Each axle end of a wheeled wall printer runs in a sealed 6204 bearing (20 × 47 × 14 mm), which this part holds on the outside of a 10 mm chassis plate. Measured outward from the plate's outer face, the bearing's outer face lies at 20 mm, a 28 mm ring that turns with the axle starts at 20.2 mm, and the wheel, 140 mm across, starts at 30 mm; the plate has a 48 mm bore on the axle's line and four M5 threads on a 65 mm circle. If the machine rocks onto one wheel, the bearing takes 650 N radially; 800 are needed a year, for dusty indoor use.

The bearing must sit true to the plate's bore, so the part is a body of revolution, turned from 6061 bar. At 800 a year that needs no pattern or die.

A 47.96 mm pilot, 5 mm long, centres it in the 48 mm bore, so the screws only clamp. The flange is 76 mm across and 6 mm thick, with four 5.5 mm holes. The body is 54 mm across, which leaves 1.2 mm beside the M5 heads and 3.5 mm of wall round the bearing.

The seat is 46.98 mm, a light press, and 14 mm deep from the outer end. The bearing therefore lies flush at 20 mm, 0.2 mm short of the turning ring. Behind it the bore narrows to 40 mm and leaves a 3.5 mm shoulder. The seat is cut with the finished flange held in soft jaws, which keeps it square to the mounting face. Chamfers of 0.5 mm lead in the pilot and the bearing.

The model, in build123d:

```python
"""Bearing housing."""

import math
from build123d import *

ABOVE = (Align.CENTER, Align.CENTER, Align.MIN)
BELOW = (Align.CENTER, Align.CENTER, Align.MAX)


def grid(across, along, centre=(0, 0)):
    """The corners of a rectangular hole pattern."""
    return [(centre[0] + i * across / 2, centre[1] + j * along / 2) for i in (-1, 1) for j in (-1, 1)]


def bolt_circle(diameter, centre=(0, 0)):
    """Four holes on a circle, at 45 degrees."""
    side = diameter * math.sin(math.radians(45))
    return grid(side, side, centre)


CLEAR = {3: 3.4, 4: 4.5, 5: 5.5, 6: 6.6, 8: 9}
LEAD_IN = 0.5
AXLE_BEARING = (20, 47, 14)  # 6204
HOUSING_FLANGE, HOUSING_FLANGE_T, HOUSING_D, HOUSING_L = 76, 6, 54, 20
HOUSING_PILOT, HOUSING_PILOT_L, HOUSING_BORE, HOUSING_CIRCLE = 48, 5, 40, 65
SLIP = 0.04
TIGHT = 0.02

_, outside, width = AXLE_BEARING
with BuildPart() as housing:
    Cylinder(HOUSING_FLANGE / 2, HOUSING_FLANGE_T, align=ABOVE)
    Cylinder(HOUSING_D / 2, HOUSING_L, align=ABOVE)
    Cylinder((HOUSING_PILOT - SLIP) / 2, HOUSING_PILOT_L, align=BELOW)
    chamfer(housing.edges().group_by(Axis.Z)[0], LEAD_IN)
    with Locations((0, 0, HOUSING_L)):
        CounterBoreHole(HOUSING_BORE / 2, (outside - TIGHT) / 2, width)
    chamfer(housing.edges().group_by(Axis.Z)[-1], LEAD_IN)
    with Locations(*bolt_circle(HOUSING_CIRCLE)):
        Hole(CLEAR[5] / 2)

result = housing.part
```
